- Drives the hollow input shaft of a robot's slewing reducer from a motor set beside it.
- Pinion: 25 teeth, module 1.5, 20°, 16 wide; axes 75 apart. The gear must turn at a third of its speed.
- Shaft: Ø72 outside, Ø44 bore, six M4 threads on Ø63 in its end face.
- A fixed Ø40 cable tube passes through the middle. A 40 x 52 x 7 lip seal must sit in the gear's upper side and run on the tube.
- Room: a grease-filled chamber of Ø122. From the shaft's end face there are 13 mm above and 8 mm below.
- Load: 21.5 N m at peak, in both directions, at up to 1,230 rpm.
- Play at the teeth shows at the robot's wrist, so keep it small.
- 300 a year.

A third of the pinion's speed means 75 teeth, and module 1.5 then gives the 75 mm between axes. The tip diameter is 115.5 mm, which clears the chamber.

The peak tooth force is 21.5 N m / 56.25 mm = 380 N. Over a 14 mm face that is only about 40 MPa at the root, so wear decides the steel. I take 42CrMo4, turned, hobbed, hardened and ground. The pinion is 2 mm wider, so the gear's full face stays in mesh. Each tooth is thinned by just 0.06 mm.

The underside has a recess 3 mm deep that centres the gear on the shaft's outside. The seal sits in a Ø52 bore, 7 mm deep, in the top. Six M4 heads are sunk 4.5 mm on the Ø63 circle, just outside the seal, with 6.5 mm of steel left under them. Nothing then stands above the gear's face.

The model, in build123d:

```python
"""Centre gear. Its underside is on z = 0, and the shaft's end face meets it at z = 3."""

import math
from collections import namedtuple
from build123d import *

Holes = namedtuple("Holes", "plane points d depth kind head sink", defaults=("drill", 0, 0))  # kind: drill, tap, ream, or gauge (reamed down to the drill's cone); head, sink: a counterbore
Seat = namedtuple("Seat", "plane steps")  # a stepped bore: (diameter, depth) from the plane inward


def level(z, way=1, y=0):
    """A face that looks up (way 1) or down (-1)."""
    return Plane((0, y, z), x_dir=(way, 0, 0), z_dir=(0, 0, way))


def polar(r, angle, y=0):
    return r * math.cos(math.radians(angle)), y + r * math.sin(math.radians(angle))


def ring(pcd, count, start=None, y=0):
    return [polar(pcd / 2, (180 / count if start is None else start) + 360 * k / count, y) for k in range(count)]


def tan(angle):
    return math.tan(math.radians(angle))


LEAD = 0.5  # lead-in chamfer of seats and spigots
PLAY = 0.04
PITCH = {3: 0.5, 4: 0.7, 5: 0.8, 6: 1, 8: 1.25, 9.728: 0.907, 10: 1.5, 12: 1.75, 13.157: 1.337, 16: 1.5}
CLEAR = {3: 3.4, 4: 4.5, 5: 5.5, 6: 6.6, 8: 9, 10: 11}
POINT, JIG_POINT = 140, 118  # drill points
J1_IN_D = 72
J1_IN_BORE = 44
J1_IN_PCD = 63
GEAR_SEAL = (40, 52, 7)
MODULE = 1.5
GEAR_TEETH = 75
BACKLASH = 0.06
GEAR_W = 14
GEAR_PILOT = 3
GEAR_HOLES = Holes(level(GEAR_W), ring(J1_IN_PCD, 6, 0), CLEAR[4], GEAR_W + 1, "drill", 7.5, 4.5)


def turned(profile, plane=Plane.XY):
    """A solid of revolution through (diameter, z) points."""
    with BuildPart() as body:
        with BuildSketch(Plane.XZ):
            Polygon(*[(d / 2, z) for d, z in profile], align=None)
        revolve(axis=Axis.Z)
    return body.part.moved(plane.location)


def drill(*patterns):
    """Drilled, reamed and tapped holes. Threads stand at their major diameter."""
    for h in patterns:
        pilot, more = {"drill": (h.d, 0), "gauge": (h.d, 0), "ream": (h.d - 0.2, 1.5), "tap": (h.d - PITCH.get(h.d, 0), 3 * PITCH.get(h.d, 0))}[h.kind]
        wall = [(h.head, 0), (h.head, -h.sink), (h.d, -h.sink)] if h.head else [(h.d, 0)]
        rest, point = [(pilot, -h.depth), (pilot, -h.depth - more)] if more else [], JIG_POINT if h.kind == "gauge" else POINT
        tool = turned([(0, 0), *wall, (h.d, -h.depth), *rest, (0, -h.depth - more - pilot / 2 / tan(point / 2))])
        add([tool.moved(h.plane.location * Pos(*p)) for p in h.points], mode=Mode.SUBTRACT)


def bore(*seats):
    """Stepped bores, each step with its lead-in."""
    for seat in seats:
        profile, top = [(0, 0)], 0
        for d, depth in seat.steps:
            profile += [(d + 2 * LEAD, -top), (d, -top - LEAD), (d, -depth)]
            top = depth
        add(turned([*profile, (0, -top)], seat.plane), mode=Mode.SUBTRACT)


def teeth(count):
    """Involute spur teeth, 20 degrees, with a tooth on +x."""
    pitch_r = MODULE * count / 2
    base_r, root_r, tip_r = pitch_r * math.cos(math.radians(20)), pitch_r - 1.25 * MODULE, pitch_r + MODULE
    involute = lambda r: math.degrees(math.tan(a := math.acos(min(base_r / r, 1))) - a)
    half = lambda r: 90 / count - math.degrees(BACKLASH / 2 / pitch_r) + involute(pitch_r) - involute(r)
    with BuildSketch() as wheel:
        with BuildLine():
            for k in range(count):
                at = 360 * k / count
                rise, fall = ([polar(r, at + way * half(r)) for r in (root_r, pitch_r, tip_r)] for way in (-1, 1))
                ThreePointArc(*rise)
                Line(rise[2], fall[2])
                ThreePointArc(*fall[::-1])
                Line(fall[0], polar(root_r, at + 360 / count - half(root_r)))
        make_face()
    return wheel.face()


with BuildPart() as gear:
    extrude(teeth(GEAR_TEETH), amount=GEAR_W)
    bore(Seat(level(0, -1), ((J1_IN_D + PLAY, GEAR_PILOT), (J1_IN_BORE, GEAR_W + 1))), Seat(level(GEAR_W), (GEAR_SEAL[1:],)))
    drill(GEAR_HOLES)

result = gear.part
```
